- Top of a 41 x 20 mm servo: closes the gear train, steadies its shafts and carries the servo in the car.
- Datum: middle of the servo's underside, z up.
- Case: spigot 39.2 x 18.6 from z 14.3 to 15.5, with a 0.7 O-ring round it; motor tower 18.4 dia at (-10.7, 0), cut to 15.6 long (x) and 18 wide (y), to z 21.
- Pins of 1.5: (-13.26, 3.70) and (-7.26, -1.96), tips z 25.2; (0.6, 0), tip z 24.6, pushing 105 N sideways. Their gears, 6.7, 13.9 and 13.6 across, end at z 24.4, 24.4 and 23.1 and need thrust faces. The first is 6.7 across only to z 22.8, and 3.8 above that.
- Output (10.8, 0): wheel 17.3 across, z 16 to 21; bearing 10 OD, z 23.3 to 25.8, 150 N; above it a 0.7 O-ring on the 6 mm shaft.
- M2 screws from below at (±18.1, ±7.8), tips z 19.5.
- Car posts: 48.5 x 10, screws to 4 mm. Horn from z 27.
- 3,000 yearly.

Three pins and a bearing must line up with the case, so the cover is milled from 6061-T6, with the recess and every seat cut from below in one set-up. The recess fits the spigot with 0.03 play a side. It is anodised black.

- Pin seats are 1.55 with a lead-in, so all three pins find their holes as the cover goes down. The 105 N on the middle pin presses its seat with about 60 MPa.
- Thrust faces stand 0.1 above each of the three gears on the pins.
- The bearing seat is 10.01, a sliding fit, so closing the cover does not load the balls. A 7.15 bore above it squeezes the shaft ring by a sixth.
- The hood follows the gears with a 0.9 wall and ends at z 26.4; the nose ends at 26.9, under the horn.
- The skirt stops 0.55 above the case's shoulder, to squeeze the seam ring.
- The screws engage 4 mm of thread, twice their diameter.
- The ears are 2 thick, with open 4.3 holes.

The part in CadQuery (millimetres):

```python
"""Gear cover. It seats the upper bearing and the upper ends of the gear pins, closes both seals, takes the case screws and carries the mounting ears."""

import math
import cadquery as cq

CASE_L, CASE_W, CORNER_R, EDGE = 41, 20, 1.5, 0.2
SHOULDER_Z = 14.3
DECK_Z = 15.5
SEAM_GAP = 0.55
SPIGOT_L, SPIGOT_W, SPIGOT_R = 39.2, 18.6, 1.4  # on the case; carries the seam's O-ring and locates the gear cover
SCREW_X = 18.1
SCREW_Y = 7.8
CASE_THREAD = 2
CASE_PITCH = 0.4
TOWER_D = 18.4
MOTOR_X = -10.7
SHIFT = 0.4
TOPPING = 0.1  # modules off the pinions' tips, for a land of 0.4 module
MOTOR_PINION, WHEEL_1 = (0.3, 9, SHIFT), (0.3, 21, -SHIFT)  # (module, teeth, profile shift)
PINION_1, WHEEL_2 = (0.3, 10, SHIFT), (0.3, 45, -SHIFT)
PINION_2, WHEEL_3 = (0.3, 10, SHIFT), (0.3, 44, -SHIFT)
PINION_3, OUTPUT_WHEEL = (0.4, 9, SHIFT), (0.4, 42, -SHIFT)
OUTPUT_X, GEAR_2_ANGLE = 10.8, 194
WHEEL_3_T = 1.5
WHEEL_3_Z, GEAR_TOP_Z = 21.6, 24.4
SHORT_PIN_TOP_Z, LONG_PIN_L, LONG_PIN_Z = 25.2, 11.8, 12.8
THRUST_D = 3
LEAD_IN = 0.15
UPPER_BEARING_Z = 23.3
BEARING_D = 10
BEARING_T = 2.5
BEARING_PLAY = 0.01
SPIGOT_PLAY, COVER_THREAD_L, COVER_DRILL_L = 0.03, 4.8, 5.7
WALL, ROOM_Z, FLANGE_Z, HOOD_Z, HOOD_EDGE = 0.9, 21.3, 22.2, 26.4, 0.5
ROOM_X0, ROOM_FILLET, TIP_PLAY, END_PLAY = -19.45, 2.5, 0.1, 0.1
GEAR_1_ROOM, GEAR_3_ROOM, OUTPUT_ROOM, PINION_1_ROOM = 3.6, 7, 5.4, 2.8  # radii
THRUST_RELIEF, PINION_1_THRUST_D = 0.3, 2.3  # the thrust face over pinion 1 lies inside the roots of its teeth
PIN_SEAT, PIN_SEAT_PLAY, PIN_SEAT_LEAD_IN = 1.55, 0.3, 0.1
SEAL_BORE, SEAL_TOP_Z = 7.15, 26.6  # squeezes the shaft seal by a sixth
NOSE_D, NOSE_BORE, NOSE_Z = 11.2, 6.3, 26.9  # leaves 4.2 of the spline for the horn
EAR_L, EAR_Z, EAR_T = 54.5, 17, 2
EAR_HOLE, EAR_SLOT, EAR_PITCH_X, EAR_PITCH_Y = 4.3, 2.6, 48.5, 10  # standard servo mount


def polar(centre, radius, angle):
    return centre[0] + radius * math.cos(math.radians(angle)), centre[1] + radius * math.sin(math.radians(angle))


def heading(a, b):
    return math.degrees(math.atan2(b[1] - a[1], b[0] - a[0]))


def centres(pinion, wheel):
    return pinion[0] * (pinion[1] + wheel[1]) / 2


def tip_d(gear):
    module, teeth, shift = gear
    return module * (teeth + 2 + 2 * shift - 2 * TOPPING * (shift > 0))


def third_corner(a, b, from_a, from_b):
    """The point that lies from_a from a and from_b from b, left of the line from a to b."""
    base = math.dist(a, b)
    return polar(a, from_a, heading(a, b) + math.degrees(math.acos((base**2 + from_a**2 - from_b**2) / (2 * base * from_a))))


MOTOR_AT, OUTPUT_AT = (MOTOR_X, 0), (OUTPUT_X, 0)
GEAR_3_AT = polar(OUTPUT_AT, centres(PINION_3, OUTPUT_WHEEL), 180)
GEAR_2_AT = polar(GEAR_3_AT, centres(PINION_2, WHEEL_3), GEAR_2_ANGLE)
GEAR_1_AT = third_corner(MOTOR_AT, GEAR_2_AT, centres(MOTOR_PINION, WHEEL_1), centres(PINION_1, WHEEL_2))
SKIRT_Z = SHOULDER_Z + SEAM_GAP
CASE_SCREWS = [(sx * SCREW_X, sy * SCREW_Y) for sx, sy in ((-1, -1), (1, -1), (1, 1), (-1, 1))]
EAR_HOLES = [(sx * EAR_PITCH_X / 2, sy * EAR_PITCH_Y / 2) for sx in (-1, 1) for sy in (-1, 1)]
ROOM_R, ROOM_END_AT = CASE_W / 2 - WALL, ((CASE_L - CASE_W) / 2, 0)
GEAR_2_ROOM = tip_d(WHEEL_2) / 2 + TIP_PLAY
GEAR_ROOMS = [(OUTPUT_AT, OUTPUT_ROOM), (GEAR_3_AT, GEAR_3_ROOM), (GEAR_1_AT, GEAR_1_ROOM), (GEAR_2_AT, GEAR_2_ROOM)]
LOW_THRUST_Z, HIGH_THRUST_Z = WHEEL_3_Z + WHEEL_3_T + END_PLAY, GEAR_TOP_Z + END_PLAY
BEARING_SEAT_Z = UPPER_BEARING_Z + BEARING_T + END_PLAY / 2
PIN_SEATS = [(at, HIGH_THRUST_Z, SHORT_PIN_TOP_Z + PIN_SEAT_PLAY) for at in (GEAR_1_AT, GEAR_2_AT)] + [(GEAR_3_AT, LOW_THRUST_Z, LONG_PIN_Z + LONG_PIN_L + PIN_SEAT_PLAY)]


def hull_arcs(circles, more):
    """The arcs (centre, radius, from, to) of a band drawn counter-clockwise round circles, each grown by more."""
    normals = [heading(a, b) - math.degrees(math.acos((ra - rb) / math.dist(a, b))) for (a, ra), (b, rb) in zip(circles, circles[1:] + circles)]
    return [(at, r + more, start, start + (end - start) % 360) for (at, r), start, end in zip(circles, normals[-1:] + normals, normals)]


def hood_outline(more, z):
    arcs = hull_arcs(GEAR_ROOMS, more)
    at, r, start, _ = arcs[0]
    outline = cq.Workplane("XY", origin=(0, 0, z)).moveTo(*polar(at, r, start))
    for (at, r, start, end), (next_at, next_r, _, _) in zip(arcs, arcs[1:] + arcs):
        outline = outline.threePointArc(polar(at, r, (start + end) / 2), polar(at, r, end)).lineTo(*polar(next_at, next_r, end))
    return outline.close()


def turned(profile):
    """A solid of revolution about z through points (radius, z)."""
    return cq.Workplane("XZ").polyline(profile).close().revolve(360, (0, 0, 0), (0, 1, 0))


def rounded_block(length, width, radius, z, height):
    return cq.Workplane("XY", origin=(0, 0, z)).rect(length, width).extrude(height).edges("|Z").fillet(radius)


# body, ears, hood and nose
body = rounded_block(CASE_L, CASE_W, CORNER_R, SKIRT_Z, FLANGE_Z - SKIRT_Z)
ears = (
    rounded_block(EAR_L, CASE_W, CORNER_R, EAR_Z, EAR_T)
    .pushPoints(EAR_HOLES)
    .circle(EAR_HOLE / 2)
    .cutBlind(EAR_T)
    .pushPoints([(math.copysign(EAR_L / 2, x), y) for x, y in EAR_HOLES])
    .rect(EAR_L - EAR_PITCH_X, EAR_SLOT)
    .cutBlind(EAR_T)
)
hood = hood_outline(WALL, FLANGE_Z).extrude(HOOD_Z - FLANGE_Z).faces(">Z").edges().chamfer(HOOD_EDGE)
nose = cq.Solid.makeCone(NOSE_D / 2, NOSE_D / 2 - NOSE_Z + HOOD_Z, NOSE_Z - HOOD_Z, cq.Vector(*OUTPUT_AT, HOOD_Z), cq.Vector(0, 0, 1))
cover = body.union(ears).union(hood).union(cq.Workplane(obj=nose))

# recess for the spigot
cover = cover.cut(rounded_block(SPIGOT_L + 2 * SPIGOT_PLAY, SPIGOT_W + 2 * SPIGOT_PLAY, SPIGOT_R + SPIGOT_PLAY, SKIRT_Z, DECK_Z - SKIRT_Z))
cover = cover.newObject(cover.faces("<Z").val().innerWires()[0].Edges()).chamfer(LEAD_IN)

# room of the tower and the output gear
tower_r = TOWER_D / 2 + TIP_PLAY
end_y = math.sqrt(tower_r**2 - (MOTOR_X - ROOM_X0) ** 2)
side_x = MOTOR_X - math.sqrt(tower_r**2 - ROOM_R**2)
room = (
    cq.Workplane("XY", origin=(0, 0, DECK_Z))
    .moveTo(ROOM_X0, -end_y)
    .threePointArc(polar(MOTOR_AT, tower_r, -135), (side_x, -ROOM_R))
    .lineTo(ROOM_END_AT[0], -ROOM_R)
    .threePointArc((ROOM_END_AT[0] + ROOM_R, 0), (ROOM_END_AT[0], ROOM_R))
    .lineTo(side_x, ROOM_R)
    .threePointArc(polar(MOTOR_AT, tower_r, 135), (ROOM_X0, end_y))
    .close()
    .extrude(ROOM_Z - DECK_Z)
    .edges("|Z")
    .edges(cq.selectors.BoxSelector((-CASE_L, -CASE_W, DECK_Z), (MOTOR_X - 1, CASE_W, ROOM_Z)))
    .fillet(ROOM_FILLET)
)
cover = cover.cut(room)

# rooms of the upper gears, with a thrust face over each
cover = cover.cut(hood_outline(0, ROOM_Z).extrude(LOW_THRUST_Z - ROOM_Z))
for at, radius, z in ((GEAR_3_AT, GEAR_3_ROOM, LOW_THRUST_Z + THRUST_RELIEF), (GEAR_2_AT, GEAR_2_ROOM, HOOD_Z - WALL)):
    cover = cover.cut(cq.Workplane("XY", origin=(*at, LOW_THRUST_Z)).circle(radius).circle(THRUST_D / 2).extrude(z - LOW_THRUST_Z))
for at, radius in ((GEAR_1_AT, PINION_1_ROOM), (GEAR_2_AT, THRUST_D)):
    cover = cover.cut(cq.Workplane("XY", origin=(*at, LOW_THRUST_Z)).circle(radius).extrude(HIGH_THRUST_Z - LOW_THRUST_Z))
cover = cover.cut(cq.Workplane("XY", origin=(*GEAR_1_AT, HIGH_THRUST_Z)).circle(PINION_1_ROOM).circle(PINION_1_THRUST_D / 2).extrude(THRUST_RELIEF))

# seats of the pins, the bearing and the shaft seal
for at, mouth_z, end_z in PIN_SEATS:
    pin_seat = turned([(0, mouth_z), (PIN_SEAT / 2 + PIN_SEAT_LEAD_IN, mouth_z), (PIN_SEAT / 2, mouth_z + PIN_SEAT_LEAD_IN), (PIN_SEAT / 2, end_z), (0, end_z)])
    cover = cover.cut(pin_seat.translate((*at, 0)))
seat, seal, mouth = (BEARING_D + BEARING_PLAY) / 2, SEAL_BORE / 2, 2 * LEAD_IN
shaft_room = turned([(0, LOW_THRUST_Z), (seat + mouth, LOW_THRUST_Z), (seat, LOW_THRUST_Z + mouth), (seat, BEARING_SEAT_Z), (seal + EDGE, BEARING_SEAT_Z),
                     (seal, BEARING_SEAT_Z + EDGE), (seal, SEAL_TOP_Z), (NOSE_BORE / 2, SEAL_TOP_Z), (NOSE_BORE / 2, NOSE_Z), (0, NOSE_Z)])
cover = cover.cut(shaft_room.translate((*OUTPUT_AT, 0)))

# holes of the case screws
for diameter, depth in ((CASE_THREAD, COVER_THREAD_L), (CASE_THREAD - CASE_PITCH, COVER_DRILL_L)):
    cover = cover.cut(cq.Workplane("XY", origin=(0, 0, DECK_Z)).pushPoints(CASE_SCREWS).circle(diameter / 2).extrude(depth))

result = cover
```
